Technicians trim a small underwater vehicle in a tank by adding or removing equal weights inside its tubular skids. The skids have a 28 mm bore, and up to seven weights stack on the flat inner end of a plug, held by one M6 screw on the axis. The screws are 20, 40 and 60 mm long for one, four and seven weights, and need at least 10 mm of thread in the plug. One weight should be a fine trim step of about 30 g. The skid is normally dry but may let in salt water. A vehicle carries twelve, so 720 are needed a year.

The trim step fixes the volume: 30 g of 316 stainless is about 3.7 cm³. A disc of 27 mm diameter leaves 0.5 mm of play all round in the skid, and with a 6.6 mm hole for the M6 screw it comes out 7 mm thick.

That thickness suits the screws. One, four and seven discs take 7, 28 and 49 mm, which leaves 13, 12 and 11 mm of thread in the plug.

Lead would be shorter, but there is room for steel, and 316 survives a leaking skid without paint. The discs are turned and parted off from bar. The 0.8 mm chamfers on both rims help a stack slide into the tube, and since the faces are alike, a disc can't go in the wrong way round.

CAD program (OpenSCAD, mm):

```openscad
// Ballast weight.

$fn = 96;

CLEAR_6 = 6.6;  // ISO 273 medium hole

BALLAST_D = 27;
BALLAST_LENGTH = 7;
edge = 0.8;

// Half section as (radius, x) points, revolved about X
module weight() {
    r = BALLAST_D / 2;
    bore = CLEAR_6 / 2;
    rotate([0, 90, 0])
        rotate_extrude()
            polygon([
                [bore, 0],
                [r - edge, 0],
                [r, edge],
                [r, BALLAST_LENGTH - edge],
                [r - edge, BALLAST_LENGTH],
                [bore, BALLAST_LENGTH]
            ]);
}

weight();
```
